Please design the rotating top of a small outrunner motor that drives a folding propeller directly. Measure depths down from its top face, on the shaft's axis.

A 2 mm shaft, 2.02 mm across where this part grips it, is pressed in from below, flush with the top. A steel ring with the magnets, 17 mm bore and 18 mm outside, is bonded on with its upper face 1.2 mm down. The upper bearing's inner ring, 3.05 mm outside, must be met 2.8 mm down; its fixed outer flange is 6.2 mm across at the same depth. The windings reach up to 2.9 mm down, between radii 4.4 and 6.6 mm, and need cooling air.

Two blades turn on M1.6 shoulder screws, 5.1 mm either side of the axis, with 2.5 mm shoulders that seat on the top face. At 12,000 rpm each blade pulls outward with 48 N, acting 1.7 mm above that face. The torque is 11 mN m. Each craft has four: 400,000 a year.

It spins at 12,000 rpm with threads in it, so it must be true and strong. I turn it from 6061-T6, with spigot, nose and shaft bore in one chucking so that they share an axis.

The 16.97 mm spigot centres the magnet ring under a 1.2 mm rim. A 2.9 mm nose reaches down 2.8 mm and touches only the bearing's inner ring. The rest of the underside stops at 2.4 mm, which leaves 0.5 mm over the windings.

Four milled windows let air through. Two spokes, 3.8 mm wide, carry the blade screws; the other two are 1.4 mm. At a screw hole 2.2 x 2.4 mm of metal is left. The 48 N gives 9 MPa direct, and its 2.9 mm offset from the spoke's middle adds about 66 MPa in bending. The alloy yields near 275. The threads go right through, so they can be tapped without a blind end.

The part in CadQuery (millimetres):

```python
"""Motor bell. z runs up the shaft's axis, and the top face lies at z = 10.4, so a depth below that face is 10.4 - z."""

import cadquery as cq

TUBE_H = 7
MF52 = (2, 5, 2.5, 6.2, 0.6)  # bore, outside, width, flange and its width
BELL_D, BELL_TOP, BELL_H, BELL_RIM, BELL_EDGE, BELL_NOSE = 18, 10.4, 2.4, 1.2, 0.5, 2.9
RING_BORE = 17
BELL_SPIGOT = RING_BORE - 0.03
BELL_HUB, BELL_WINDOW, SPOKES, WINDOW_R = 2.4, 7.6, (3.8, 1.4), 0.85
SHAFT_D = 2
NOSE_END = TUBE_H + MF52[4]
PIVOT_R = 5.1
PIVOTS = [(PIVOT_R, 0), (-PIVOT_R, 0)]
BLADE_SCREW_THREAD = 1.6


def bell_windows():
    return (
        cq.Sketch()
        .circle(BELL_WINDOW)
        .circle(BELL_HUB, mode="s")
        .rect(BELL_D, SPOKES[0], mode="s")
        .rect(SPOKES[1], BELL_D, mode="s")
        .vertices()
        .fillet(WINDOW_R)
    )


under, spigot = BELL_TOP - BELL_H, BELL_SPIGOT / 2
part = (
    cq.Workplane("XZ")
    .moveTo(0, NOSE_END)
    .lineTo(BELL_NOSE / 2, NOSE_END)
    .lineTo(BELL_NOSE / 2, under)
    .lineTo(spigot - 0.3, under)
    .lineTo(spigot, under + 0.3)
    .lineTo(spigot, BELL_TOP - BELL_RIM)
    .lineTo(BELL_D / 2, BELL_TOP - BELL_RIM)
    .lineTo(BELL_D / 2, BELL_TOP - BELL_EDGE)
    .tangentArcPoint((BELL_D / 2 - BELL_EDGE, BELL_TOP), relative=False)
    .lineTo(0, BELL_TOP)
    .close()
    .revolve(360, (0, 0), (0, 1))
)
part = (
    part.faces(">Z")
    .workplane(origin=(0, 0, BELL_TOP))
    .hole(SHAFT_D)
    .pushPoints(PIVOTS)
    .hole(BLADE_SCREW_THREAD)
)
windows = cq.Workplane("XY", origin=(0, 0, under)).placeSketch(bell_windows()).extrude(BELL_H)

result = part.cut(windows)
```
